Give the left shoulder a round, friendly cap that hides the drive inside. Origin at the shoulder's centre; x forward, y outward from the body, z up, mm.

The drive's case spans x=-35 to 11, y=±23, z=-15 to 19, with 5 mm chamfers on its upright edges. Its top has M3 threads on a 36 square centred at x=-12. A plug and lead leave on the body side at x=-20, z=8.

The cap goes onto the drive first. Both then slide back onto a carrier: a shelf 48 wide with its top at z=-15, ending at x=12. Its underside rises from z=-27 at x=-22 to z=-21 at x=1, and runs level from there. Behind x=-31.5 the shelf's top rises to z=-2 beside the drive's chamfered rear corners, and behind x=-35.3 across its whole width. It ends in a disc 56 across with its front at x=-40.

Cap and carrier roll about the x axis past a bracket face at y=-45. The upper arm turns below z=-30. Only hands touch it. Five a year.

A sphere of 40 mm radius passes the bracket with 5 mm to spare, and runs out behind into the 56 mm disc. It doesn't hold the whole drive. The case's rear outer corner at (-35, 18, 19) lies 43.7 mm from the centre, so the cap is squared off there, with rounded edges.

The body side is a large window for plug and lead. The window cuts the wall at a slant, so its rim is rounded R0.6 instead of ending sharp. Below z=0 the rear is cut away, and the cap slides over the shelf as far as its root.

A floor closes the ball in front of the shelf, and ends in a small ear with a hole beside the window. Two sunk M3 screws into the drive's outer threads hold the cap.

The wall is 2.4 mm of PA12, sintered with the show face down.

CAD program (FreeCAD, mm):

```python
"""Left shoulder cap."""

import math
import FreeCAD as App
import Part
from FreeCAD import Vector

SIDES = (1, -1)
WALL = 2.4  # shells
GAP = 0.3  # between printed pieces
GLUE = 0.1  # bond line
CLEAR = {2: 2.3, 2.2: 2.5, 2.5: 2.9, 2.9: 3.2, 3: 3.4, 5: 5.5}  # clearance holes
HEAD_ROOM = {2: 4.4, 2.2: 4.8, 2.5: 5.1, 2.9: 6.1, 3: 6.3}  # counterbores
CAP_GRIP = 2.5
ACTUATOR_D = 34
ACTUATOR_HOLES = 36
FLANGE_PROUD = 3
ACTUATOR_BACK = -FLANGE_PROUD - ACTUATOR_D
YOKE_X = (-50, -40)
YOKE_R = 28
YOKE_SHELF = 48
TWIST_X, TWIST_FLANGE_Z = -12, -18  # the twist actuator lies behind the middle of the ball
BALL_R, BALL_LOW, BALL_WINDOW, BALL_OPEN = 40, -21, (25, 30), 10
BALL_RIM_R = 0.6  # the window cuts the wall at a slant, and its rim is rounded
BALL_LUG_TOP, BALL_LUG_R = 24.5, 4  # the ball is squared off behind, over the actuator's corners
BALL_EAR, BALL_EAR_HOLE = (9, 26), 3.4  # a floor closes it in front of the shelf, and ends in an ear beside the window: its width, and how far toward the body its hole's centre lies
FAR = 400
CAP_SCREWS = {s: [Vector(TWIST_X + i * ACTUATOR_HOLES / 2, s * ACTUATOR_HOLES / 2, TWIST_FLANGE_Z - ACTUATOR_BACK + CAP_GRIP) for i in SIDES] for s in SIDES}


def block(xs, ys, zs):
    """A box between two values on each axis."""
    return Part.makeBox(*(abs(b - a) for a, b in (xs, ys, zs)), Vector(min(xs), min(ys), min(zs)))


def round_between(places, d, low, high):
    """A boss or a hole at each place, from low to high along its z."""
    return [Part.makeCylinder(d / 2, high - low, place + Vector(0, 0, low)) for place in places]


def screw_holes(places, size, grip, above=0):
    """Clearance holes under the heads at places, with a counterbore that reaches so far above them."""
    head = round_between(places, HEAD_ROOM[size], 0, above) if above else []
    return round_between(places, CLEAR[size], -grip - GLUE, 0) + head


back, floor = YOKE_X[1] + GAP, TWIST_X + YOKE_SHELF / 2 + GAP


def ball(wall):
    """A sphere that runs out into the yoke's flange."""
    r, neck = BALL_R - wall, YOKE_R - wall
    outward = Vector(-math.cos(math.radians(52)), 0, -math.sin(math.radians(52)))
    blend = outward * r
    ends = [Vector(back - wall, 0, -neck), Vector(back - wall, 0, 0), Vector(r, 0, 0)]
    # the second arc leaves the sphere tangentially, so its centre lies on the same radius
    chord = ends[0] - blend
    blend_r = chord.dot(chord) / (2 * chord.dot(outward))
    centre = blend + outward * blend_r
    middle = centre + (blend + ends[0] - centre * 2).normalize() * blend_r
    edges = [Part.Arc(ends[2], Vector(0, 0, -r), blend).toShape(),
             Part.Arc(blend, middle, ends[0]).toShape(),
             *(Part.LineSegment(a, b).toShape() for a, b in zip(ends, ends[1:]))]
    return Part.Face(Part.Wire(edges)).revolve(Vector(0, 0, 0), Vector(1, 0, 0), 360)


def lug(wall):
    """The squared part behind, on the outer side."""
    corner = Vector(back + wall, YOKE_SHELF / 2 + GAP + WALL - wall, BALL_LUG_TOP - wall)
    box = block((corner.x, TWIST_X), (0, corner.y), (-FAR, corner.z))
    edges = [e for e in box.Edges if any(v.Point.distanceToPoint(corner) < 1e-4 for v in e.Vertexes)]
    return box.makeFillet(BALL_LUG_R - wall, edges)


room = ball(WALL).fuse(lug(WALL)).removeSplitter()
room = room.cut(round_between(CAP_SCREWS[1], 9, -CAP_GRIP, BALL_R))
room = room.cut(block((floor, FAR), (-FAR, FAR), (-FAR, BALL_LOW + WALL)))

cap = ball(0).fuse(lug(0)).removeSplitter()
cap = cap.cut(room)
cap = cap.cut(block((-FAR, FAR), (-FAR, FAR), (-FAR, BALL_LOW)))

# open toward the body
window = block((BALL_WINDOW[0] - FAR / 4, BALL_WINDOW[0]), (-BALL_OPEN - FAR / 4, -BALL_OPEN), (BALL_WINDOW[1] - FAR / 4, BALL_WINDOW[1]))
window = window.makeFillet(12, [e for e in window.Edges if e.BoundBox.XMin > BALL_WINDOW[0] - 1 and e.BoundBox.ZMin > BALL_WINDOW[1] - 1])
cap = cap.cut(window)
cap = cap.cut(block((-FAR, TWIST_X), (-FAR, YOKE_SHELF / 2 + GAP), (-FAR, 0)))  # it slides in over the shelf, up to its root

# the floor's front part narrows to the ear along a tangent
ear_r = BALL_EAR[0] / 2
hub = Vector(floor + ear_r, -BALL_EAR[1], BALL_LOW)
corner = Vector(BALL_WINDOW[0], -BALL_EAR[1] + ear_r, BALL_LOW)
reach = corner - hub
angle = math.atan2(reach.y, reach.x) - math.acos(ear_r / reach.Length)
tangent = hub + Vector(math.cos(angle), math.sin(angle), 0) * ear_r
left = hub - Vector(ear_r, 0, 0)
outline = Part.makePolygon([left, Vector(floor, -BALL_OPEN, BALL_LOW), Vector(BALL_WINDOW[0], -BALL_OPEN, BALL_LOW), corner, tangent])
tip = Part.Arc(tangent, hub - Vector(0, ear_r, 0), left).toShape()
ear = Part.Face(Part.Wire(outline.Edges + [tip])).extrude(Vector(0, 0, WALL))
ear = ear.cut(Part.makeCylinder(BALL_EAR_HOLE / 2, WALL + 2, hub - Vector(0, 0, 1)))
cap = cap.fuse(ear).removeSplitter()

rim = [e for e in cap.Edges
       if all(abs(v.Point.Length - BALL_R) < GLUE for v in e.Vertexes)
       and e.CenterOfMass.y < -BALL_OPEN - WALL and e.CenterOfMass.z > BALL_LOW + WALL]
cap = cap.makeFillet(BALL_RIM_R, rim)
cap = cap.cut(screw_holes(CAP_SCREWS[1], 3, CAP_GRIP, BALL_R))

result = cap
Part.show(result)
```
